We need an end stop for a ball screw axis, 160 a year. The screw is 20 mm in diameter and turns inside the stop without touching it. The stop sits on the flat face of a bearing block, 58 x 54 mm, with a hole of up to 27 mm round the screw. The nut comes against it with a flat face at least 36 mm in diameter. At one end of the axis that face is the nut's flange, held by six M6 cap screws on a 47 mm circle; their heads, 10 mm in diameter, stand 6 mm out towards the block.

Limit sensors normally halt the axis first. If they fail, 40 kg arrives at 300 mm/s; with the turning screw and motor that is about 4 J. The stop may use up to 12 mm of the screw's length at each end. Grease from the screw will get on it.

A plain rubber ring does this job. NBR stands up to the screw's grease, and a flat ring can be laser-cut from sheet with no tool.

The outside is 36 mm, to match the smallest nut face. The bore is 24 mm, which leaves 2 mm round the screw and still gives a seat on the block outside its 27 mm hole. The ring is 10 mm thick, inside the 12 mm allowed, and is glued to the block.

Its volume is 565 mm² x 10 mm = 5.7 cm³, so a full-speed hit puts about 0.7 J into each cubic centimetre. I expect that to squash it to about half its height, and it may bulge in as far as the screw.

At the flange end the nut's screw heads decide how much of that the ring can give. Heads 6 mm high strike the block after 10 - 6 = 4 mm, 1 mm too soon, and the rest of the blow goes metal on metal. A ring of the full 12 mm would leave no room for the sheet's tolerance and the glue. So I have asked the designer of the nut's mounting for six M6 low-head cap screws, with heads 4 mm high. Under those the ring can give 10 - 4 = 6 mm, 1 mm more than it needs. They must be in before the axis runs: with the 6 mm heads the stop fails a full-speed hit at that end. It is a last resort: the full-speed case must be tested, and the ring replaced after such a hit.

The part in FreeCAD (millimetres):

```python
"""Buffer."""

import FreeCAD as App
import Part
from FreeCAD import Vector

BUFFER = (36, 24, 10)


def ring(outer, inner, length):
    sleeve = Part.makeCylinder(outer / 2, length)
    return sleeve.cut(Part.makeCylinder(inner / 2, length))


result = ring(*BUFFER)
Part.show(result)
```
